Two of these cross-plates stiffen the welded aluminium frame of a bag gripper, 600 a year. Take the tool axis and the tool face as datum: each plate stands across the bag, 64 to 70 mm from the axis, between side plates whose inner faces are 112 mm either side, under a top plate whose underside is 11 mm down; two 20 mm shafts, carried elsewhere, turn through it 90 mm either side and 177 mm down. Six M10 screws on a 125 mm circle, with heads and 30 mm washers reaching 12.5 mm below the top plate, come up beside it and must stay free of weld; hoses and leads pass in 40 mm grommets, and the swinging load puts about 850 N across each plate.

Strength asks little. At the level of the shafts the openings leave 112 × 6 = 672 mm², so 850 N makes 1.3 MPa. The 6 mm thickness is for sound welding and stiffness, in 6061-T6 like the plates it joins. It is laser-cut flat and tumbled.

The nearest screws lie 54 mm from the axis, measured toward the plate, so their 15 mm washer radius reaches into the plate's thickness. The top edge therefore dips below them in a notch 112 mm wide and 20 mm deep. Washers end 46 mm from the middle and the notch at 56, which keeps the weld away from the screws' seats.

The shafts get 28 mm holes, 4 mm clear all round, since the plate must not act as a bearing. Two 40 mm holes near the top take the grommets. A rounded window in the middle saves weight. The plate ends 220 mm below the tool face.

The model, in CadQuery:

```python
"""Web plate, drawn lying flat: x runs across the bag from the tool axis, y up from the tool face, and z = 0 is the face 64 mm from the axis."""

import cadquery as cq

GROMMET_D = 40
TOP_SHEET = 12
TOP_RECESS = 1
TOP_T = TOP_SHEET - TOP_RECESS  # under the tool flange, whose seat is milled after welding
WEB_ARCH = (56, 20)
COLUMN_Y = 112
WEB_T = 6
CLAW_FRAME_BOTTOM = -220
WEB_PORTS = [(side * 72, -58) for side in (1, -1)]
PIVOT_Y = 90
PIVOT_Z = -177


def make_web_plate():
    half = [(COLUMN_Y, CLAW_FRAME_BOTTOM), (COLUMN_Y, -TOP_T), (WEB_ARCH[0], -TOP_T), (WEB_ARCH[0], -TOP_T - WEB_ARCH[1])]
    window = (
        cq.Workplane("XY")
        .center(0, -157.5)
        .rect(56, 75)
        .extrude(WEB_T)
        .edges("|Z")
        .fillet(14)
    )
    return (
        cq.Workplane("XY")
        .polyline(half + [(-a, b) for a, b in half[::-1]])
        .close()
        .extrude(WEB_T)
        .edges("|Z").edges(">>Y[1]").fillet(10)
        .edges("|Z").edges("<Y or >Y").fillet(2)
        .pushPoints([(side * PIVOT_Y, PIVOT_Z) for side in (1, -1)])
        .circle(28 / 2)
        .cutBlind(WEB_T)
        .pushPoints(WEB_PORTS)
        .circle(GROMMET_D / 2)
        .cutBlind(WEB_T)
        .cut(window)
    )


result = make_web_plate()
```
